Opening a centrifuge's lid must cut the motor's supply mechanically. This part follows the lid's rim and works a microswitch.

Depths are below the rim of the shut lid, on the part's upright axis.

- Guides: a 2.8 mm hole in the ledge close under the rim, and another through a plate 28 to 30 mm down.
- A coil spring, 3.3 mm inside and 17 mm long when free, stands on that plate. With the lid shut it is 9 mm long and gives 1.9 N. The part must stay in the plate's hole while the spring is slack.
- Switch roller, 4.8 mm: pressed, its centre is 13.8 mm down and 6.6 mm off the axis; free, 14.7 and 4.0 mm.
- A guide face 1.7 mm to one side, 12.2 to 13.8 mm down, prevents turning.
- A housing rib 5 mm down, 3.1 mm off the axis on the roller's side, ends the travel.
- The switch stays pressed over the first 1 mm of lift and is free at 3.5 mm.
- Yearly need: 10,000.

The switch must ignore a latched lid that sits 1 mm high, yet be fully released after 3.5 mm. A cam beside the stem does both. With the lid shut the roller lies on its flat, 0.4 mm above the corner. During the first 1 mm of lift it only starts to round that corner and drops back by about 0.1 mm. Then a ramp at 40 degrees to the travel lets it out, and at 3.5 mm it stands free of the cam.

The cam's top meets the housing's rib after the same 3.5 mm. Its body is 3 mm thick, so it passes the guide face with 0.2 mm to spare and can't turn away from the roller. Its underside rests on the spring.

The stem is 2.5 mm across and 39 mm long. A slack spring lifts the part by 8 mm, and the stem's end then still reaches 1 mm below the plate.

Acetal slides dry in both guides. The piece is injection moulded, with the mould parted along the stem.

The model, in build123d:

```python
"""Lid plunger; z points up, with the shut lid's rim at z = 56, and y points from the stem's axis to the roller."""

import math
from functools import cache
from build123d import *

PLUNGER_D = 2.5
PLUNGER_TOP = 56
STEM_Z, BAR_T, BAR_Y, BAR_Z, CAM_Y, CAM_Z, CAM_RAMP = 17, 3, (-2, 1.5), (37, 47.5), 4.2, 41.8, 40


def tan(degrees):
    return math.tan(math.radians(degrees))


def turned(*corners):
    """A solid of revolution about z through (radius, z) corners; a third number rounds that corner."""
    with BuildPart() as solid:
        with BuildSketch(Plane.XZ) as profile:
            Polygon(*[c[:2] for c in corners], align=None)
            for r, z, radius in (c for c in corners if len(c) == 3):
                fillet(profile.vertices().sort_by_distance((r, z))[0], radius)
        revolve(axis=Axis.Z)
    return solid.part


@cache
def make_lid_plunger():
    """Its spring lifts a lid that has not latched, until the switch is off."""
    (outer, inner), (low, high) = BAR_Y, BAR_Z
    with BuildPart() as plunger:
        add(turned((0, STEM_Z), (PLUNGER_D / 2, STEM_Z, 0.5), (PLUNGER_D / 2, PLUNGER_TOP, 0.4), (0, PLUNGER_TOP)))
        with BuildSketch(Plane.YZ):
            Polygon((outer, low), (inner, low), (inner, CAM_Z - (CAM_Y - inner) / tan(CAM_RAMP)), (CAM_Y, CAM_Z), (CAM_Y, high), (outer, high), align=None)
        extrude(amount=BAR_T / 2, both=True)
    return plunger.part


result = make_lid_plunger()
```
